Low welded stands carry the transport track of a packaging cell. Each is a box frame with level members at front and rear, at two heights. Design that member; 180 are needed a year, and one part should serve both heights.

Datum: the middle of its length.
- Short uprights, 50 mm square, are welded to it with their centres at ±170 mm. The stand is 390 mm wide over all.
- Ties of the same width meet its inner side, also at ±170 mm.
- On the upper members a steel lug, 60 mm wide, is welded on top in the middle. It brings 720 N from the track, and 1,000 N more if somebody stands on it.
- The track may sink by 0.1 mm at most.
- The stand is painted after welding.

Because uprights and ties are 50 mm wide, a square tube of the same width gives flush corners and simple welds all round. I take S235 tube of 50 × 50 × 4 mm, sawn square to the stand's full 390 mm.

The upper member decides the strength. Its span between upright centres is 340 mm. With 1,720 N in the middle the bending moment is 146 N·m, and a modulus of roughly 10,000 mm³ gives 15 MPa. The sag is 1,720 × 340³ / (48 × 210,000 × 250,000) = 0.03 mm, a third of what is allowed.

A thinner wall would pass too, but 4 mm is easier to weld without burning through.

The lower members carry less. Making them the same keeps one saw setting for all 180. There are no holes, since everything is welded, and the part is painted with its stand.

The model, in CadQuery:

```python
"""Stand bar, drawn on end: its length runs along z about the middle, and +y is up in the stand."""

import cadquery as cq

STAND_TUBE_W, STAND_TUBE_H, STAND_TUBE_WALL, STAND_TUBE_R = 50, 50, 4, 6
STAND_W = 390

w, h, wall, r = STAND_TUBE_W, STAND_TUBE_H, STAND_TUBE_WALL, STAND_TUBE_R
length = STAND_W

inside = (
    cq.Workplane("XY")
    .box(w - 2 * wall, h - 2 * wall, length)
    .edges("|Z")
    .fillet(r - wall)
)

result = (
    cq.Workplane("XY")
    .box(w, h, length)
    .edges("|Z")
    .fillet(r)
    .cut(inside)
)
```
